- Turns the small vane pump that feeds oil to a vacuum pump's bearings, at 1,440 rpm and 2 bar.
- Chamber, in an iron cover: 36.5 mm bore, 6 mm deep, closed by a flat lid. Its centre is 1.2 mm off the shaft axis.
- Behind the chamber's floor an 18 mm bearing bore runs on along the shaft axis. A lip seal for an 18 mm shaft touches 2 to 2.5 mm behind the floor, and the part is pushed through it from the chamber.
- Drive: a tongue on the main rotor, 5.96 mm wide and 4 mm long, its end 23 mm and its shoulder 27 mm behind the floor.
- Two vanes, each 3.92 mm thick and 17 mm long, slide back to back through the axis, at 45° to the tongue.
- Yearly need: 2,000.

Torque is tiny: 0.2 MPa × 1,050 mm³ / 2π is 0.03 N·m. Wear and running gaps decide the design, so I turn it from heat-treated 42CrMo4, nitride it and then grind hub and disc.

The disc is 34 mm across, which leaves 0.05 mm to the chamber where the two come closest. It is 5.92 mm thick, so it has 0.08 mm of end room under the lid. One 4 mm slot goes right across and through the disc. The hub behind joins the two halves, and the slot stays open to a plain cutter.

The hub is 17.97 mm across and 26.5 mm long, ending 0.5 mm short of the main rotor's shoulder. A 6 mm slot, 4 mm deep, takes the tongue, again with 0.5 mm to spare lengthways. The hub's end is turned down to 16 mm and opens by a cone to full size, so that the slot's edges pass inside the seal's lip without cutting it.

The model, in OpenSCAD:

```openscad
// Oil pump rotor.

$fn = 96;

JOURNAL = 18;
COVER_L = 44;
SHAFT_LEAD = [1, 1.8];
VANE_PLAY = 0.08;  // laminate grows with heat and oil
TONGUE_W = 6;
TONGUE_L = 4;
FRONT_JOURNAL = 11;
END_GAP = 0.5;
OIL_ROTOR_D = 34;
OIL_BORE = 36.5;
OIL_DEPTH = 6;
HUB_PLAY = 0.03;
OIL_VANE_T = 4;
OIL_PHASE = 45;  // the oil pump delivers most while the main vanes part
OIL_HUB = COVER_L - OIL_DEPTH - FRONT_JOURNAL - END_GAP;
eps = 0.01;

// Outline (r, z) of a driving end at z: its milled edges pass inside the seal's lip, which a cone then opens.
function shaft_end(r, z) = [
    [r - SHAFT_LEAD[0], z],
    [r - SHAFT_LEAD[0], z + TONGUE_L],
    [r, z + TONGUE_L + SHAFT_LEAD[1]]
];

hub = (JOURNAL - HUB_PLAY) / 2;
top = OIL_DEPTH - VANE_PLAY;

// Hub with the slot for the driving tongue
module shaft() {
    difference() {
        rotate_extrude()
            polygon(concat([[0, -OIL_HUB]], shaft_end(hub, -OIL_HUB), [[hub, 0], [0, 0]]));
        translate([-TONGUE_W / 2, -JOURNAL / 2, -OIL_HUB - eps])
            cube([TONGUE_W, JOURNAL, TONGUE_L + eps]);
    }
}

// Rotor disc, parted by the vane slot down to the hub's face
module disc() {
    linear_extrude(top)
        difference() {
            circle(d = OIL_ROTOR_D);
            rotate(OIL_PHASE)
                square([OIL_BORE, OIL_VANE_T], center = true);
        }
}

union() {
    shaft();
    disc();
}
```
